- One seal, two jobs: keep cleaner inside a parts washer's tank where a window pierces its wall, and keep it out of the mains switch box in that window.
- Datum: centre of the window, which is 136 x 52 mm.
- One side lies on the pump housing's flat back. This face reaches 80 mm to each side and 41 mm up, with 20 mm corners, and runs on far below.
- The other side meets the tank wall around the window and, inside it, the box's rim: 104 x 48 mm outside, 2 mm thick. Wiring inside the rim must stay free.
- Eight studs pass through, each in an 8 mm collar that holds the faces 2 mm apart. Six are at 0 and ±60 mm sideways, 33 mm up and down; two are at (-59, 17) and (59, -17).
- Solvent or water-based cleaner normally stands 47 mm below the datum, but splashes and rises.
- 4,000 yearly.

The tank wall and the box's rim bear on the same plane, so a single flat gasket can seal both. I use closed-cell nitrile sponge. It resists oily cleaner, doesn't soak it up, and follows folded sheet that isn't quite flat. A steel-rule die cuts the plain outline.

The sheet is 3 mm thick. The collars stop it at 2 mm, a squeeze of one third, however hard the nuts are tightened.

The outline is 160 x 82 mm with 20 mm corners. It uses the housing's full flat width and laps the tank wall by 12 mm at the sides and 15 mm above and below the window. Holes of 8 mm fit round the collars, and at least 4 mm of sponge remains outside the six mounting holes.

The opening is 98 x 42 mm. It reaches 1 mm inside the box's rim all round, so the whole rim beds on sponge and the wiring stays clear.

CAD program (build123d, mm):

```python
"""Gasket. It seals the tank's window and the rim of the switch box on the housing's back. Drawn as cut, with y up and the window's centre at (0, 80)."""

from build123d import *

BOX_L = 104
BOX_W = 48
BOX_Y = 80
BOX_WALL = 2
BOX_EARS = [(59, 17), (-59, -17)]
BOX_FIXINGS = [(-x, BOX_Y + y) for x, y in BOX_EARS]
MOUNTS = [(x, BOX_Y + y) for y in (33, -33) for x in (-60, 0, 60)]  # above and below the window
GASKET = (160, 82, 20)
GASKET_T = 3
COLLAR_D = 8

with BuildPart() as part:
    with BuildSketch():
        with Locations((0, BOX_Y)):
            RectangleRounded(*GASKET)
            RectangleRounded(BOX_L - 3 * BOX_WALL, BOX_W - 3 * BOX_WALL, 3, mode=Mode.SUBTRACT)
        with Locations(MOUNTS + BOX_FIXINGS):
            Circle(COLLAR_D / 2, mode=Mode.SUBTRACT)
    extrude(amount=GASKET_T)

result = part.part
```
